- A rider stands on the fold-down rear step of a floor-cleaning robot. Two of these carry his weight from the rear bulkhead to the cross tube over the axle.
- Datum: y forward from the rear axle, z up from the floor.
- Bulkhead: front face at y -313, reaching down to z 160. Cross tube: rear face at y -20, from z 234 to z 294. Floor plate: underside at z 294. All three are steel and get welded to it.
- Load: 900 N acting 283 mm behind the step's hinge, which lies at y -342. Each part takes half.
- Room: x 175 to 280 on each side; inside that, springs and hoses move. The raised squeegee needs the space below z 120.
- Wet underside. 400 a year.

Three flat faces have to be tied together in one upright plane, so this is a laser-cut S235 plate, 8 mm thick, with no bends or holes.

The moment is largest at the cross tube: 900 x (283 + 322) = 545 N m, or 272 N m for each gusset. There the plate is 54 mm high, with a section modulus of 8 x 54² / 6 = 3,888 mm³. That gives about 70 MPa without counting the floor plate, which is welded along the top.

At the bulkhead it deepens to 129 mm, down to z 165. The step pushes low on the bulkhead, and this long weld takes the load out of the sheet. The lower edge rises forward through a 60 mm radius, so there is no sharp corner where the depth changes. The front end meets the tube from z 240 up, on its flat face. It is powder coated with the frame.

The model, in build123d:

```python
"""Bulkhead gusset. Takes the weight of a rider on the open rear step to the cross tube.

y and z are the robot's. The plate is drawn at x 0 to 8; the two stand at x 184 to 192 on each side of the robot's middle."""

from build123d import *

UP = (0, 0, 1)
RIGHT = (1, 0, 0)
FORE = (0, 1, 0)
CUT = Mode.SUBTRACT
FLOOR_Z = 300
FLOOR_T = 6
LUG_T = 8
UNDER_Z = FLOOR_Z - FLOOR_T
TUBE_W = 40
TUBE_H = 60
RAIL_Z = UNDER_Z - TUBE_H
CROSS_Y = (0, 530)
BULKHEAD_Y = -313


def at(x, y, z, way=UP, across=None):
    """A place whose z axis points the given way."""
    way = Vector(way).normalized()
    across = Vector(across or (FORE if abs(way.X) > 0.9 else RIGHT))
    return Plane((x, y, z), x_dir=across - way * across.dot(way), z_dir=way).location


def raised(places, by):
    return [p * Pos(0, 0, by) for p in places]


def outline(points):
    """A face through corners (u, v) or (u, v, radius)."""
    area = sum(a[0] * b[1] - a[1] * b[0] for a, b in zip(points, [*points[1:], points[0]]))
    with BuildSketch() as sketch:
        Polygon(*[p[:2] for p in points[:: 1 if area > 0 else -1]], align=None)
        for u, v, radius in (p for p in points if len(p) == 3):
            fillet(sketch.vertices().sort_by_distance((u, v, 0))[0], radius)
    return sketch.face()


def plate(shape, low, high, plane=Plane.XY, mode=Mode.ADD):
    """Extrudes a face or a list of corners between two heights over a plane."""
    plane = Plane(plane) if isinstance(plane, Location) else plane
    extrude(plane.offset(low) * (outline(shape) if isinstance(shape, list) else shape), high - low, dir=plane.z_dir, mode=mode)


def boss(d, low, high, places=(Location(),), mode=Mode.ADD):
    with Locations(*raised(places, (low + high) / 2)):
        Cylinder(d / 2, high - low, mode=mode)


def bore(d, low, high, places=(Location(),)):
    boss(d, low, high, places, CUT)


def lug(corners, holes, t=LUG_T, slots=()):
    """A flat piece that stands along the robot: corners (y, z), holes (diameter, y, z)."""
    with BuildPart() as part:
        plate(corners, 0, t, Plane.YZ)
        for slot in slots:
            plate(slot, 0, t, Plane.YZ, CUT)
        for d, y, z in holes:
            bore(d, 0, t, [at(0, y, z, RIGHT)])
    return part.part


front = CROSS_Y[0] - TUBE_W / 2

result = lug([(BULKHEAD_Y, UNDER_Z), (BULKHEAD_Y, 165), (BULKHEAD_Y + 20, 165, 20), (BULKHEAD_Y + 110, RAIL_Z + 6, 60), (front, RAIL_Z + 6), (front, UNDER_Z)], [])
```
